This block holds the driven end of a 16 mm ball screw inside a channel. Three a year.

Datum: the screw's axis, and its shoulder at z = 0 with the motor on the minus side.
- Channel: 62 mm wide inside, floor 40 mm below the axis. The floor is 14 mm thick, with grooves 10.3 wide and 11 deep underneath at x = ±22.5.
- Bearing pair 12 × 28 × 16, from z = -16 to 0. Its outer rings are clamped by a 27.9 mm spigot, about 1.8 mm long, and a shim of at least 0.2 mm.
- That spigot belongs to a 60 mm square coupling housing, held by four M5 screws on a 70 mm circle.
- Cover strip: underside 42 mm above the axis, M3 holes at x = ±18, z = -10.5.
- A rubber buffer with M4 stud faces the carriage, 26.5 mm above the axis.

Thrust is 2.2 kN rated and 4.4 kN when the motor pushes a stop. The bearing must return to its place after service.

The bearing must sit true to the block's faces, so outline and seat are milled in one set-up from 6061 plate. The block is 61 mm wide, which leaves 0.5 mm each side in the channel, and 82 mm high, from floor to cover.

Its 22 mm thickness is an 18 mm deep seat plus a 4 mm shoulder. The bearings fill 16 mm of the seat; the other 2 mm take shim and spigot. A 23 mm bore leaves a 2.5 mm shoulder for the outer ring.

The grooves under the floor leave a 3 mm web, so four M5 screws come up through it, in rows 12 mm apart. They are the tight spot: 4.4 kN acting 40 mm up is 176 N m, which puts about 4.8 kN on each screw of the far row. That is 335 MPa, against 640 for class 8.8. Two 4 mm dowels in the underside bring the block back to its place.

The model, in CadQuery:

```python
"""Bearing block."""

import math
import cadquery as cq

ROOT_HALF = math.sqrt(0.5)
TAP_DRILL = {3: 2.5, 4: 3.3, 5: 4.2}
PITCH = {3: 0.5, 4: 0.7, 5: 0.8}
DOWEL_D, DOWEL_L = 4, 20  # ISO 2338, m6


def tapped(body, face, m, points, depth, through=0):
    """Threads of this depth: blind, or with the core drilled through a piece so thick."""
    return (
        body.faces(face).workplane(origin=(0, 0, 0))
        .pushPoints(points)
        .cboreHole(TAP_DRILL[m], m, depth, through or depth + 2.5 * PITCH[m])
    )


def grid(xs, ys):
    """Every combination of the given coordinates."""
    return [(x, y) for x in xs for y in ys]


def pair(half, middle=0):
    return [middle - half, middle + half]


FIXED_D = 28
HEAD_BACK = -18
HEAD_FACE = 4
SHOULDER_D = 23
TAIL_T = 15
HEAD_T = HEAD_FACE - HEAD_BACK
LEAD_IN = 0.5
BUFFER_Y = 26.5
TIE_CIRCLE = 70
TIE_HALF = TIE_CIRCLE / 2 * ROOT_HALF

BODY_FLOOR = 14
AXIS_Z = 54
BOTTOM_SLOT = 22.5
BLOCK_W = 61
COVER_Z = 96
BEARING_ROWS = [5, 17]
FLOOR_DOWEL = 12.5
COVER_SCREW = 18
COVER_END = TAIL_T / 2
BLOCK_Y = (BODY_FLOOR - AXIS_Z, COVER_Z - AXIS_Z)

end = (
    cq.Workplane("XY", origin=(0, BLOCK_Y[0], HEAD_BACK))
    .box(BLOCK_W, BLOCK_Y[1] - BLOCK_Y[0], HEAD_T, centered=(True, False, False))
)

# A bore on the z axis with a lead-in chamfer at its mouth
end = (
    end.faces("<Z").workplane(origin=(0, 0, 0))
    .cboreHole(SHOULDER_D, FIXED_D, -HEAD_BACK)  # H7
    .faces("<Z").edges("%CIRCLE").chamfer(LEAD_IN)
)

end = tapped(end, "<Z", 5, grid(pair(TIE_HALF), pair(TIE_HALF)), 13, HEAD_T)
end = tapped(end, ">Z", 4, [(0, BUFFER_Y)], 10)
end = tapped(end, ">Y", 3, grid(pair(COVER_SCREW), [HEAD_BACK + COVER_END]), 8)
end = tapped(end, "<Y", 5, grid(pair(BOTTOM_SLOT), [HEAD_FACE - back for back in BEARING_ROWS]), 8.5)

# H7 holes for dowels: blind for half a dowel
end = (
    end.faces("<Y").workplane(origin=(0, 0, 0))
    .pushPoints(grid(pair(FLOOR_DOWEL), [HEAD_FACE - HEAD_T / 2]))
    .hole(DOWEL_D, DOWEL_L / 2 + 1)
)

result = end
```
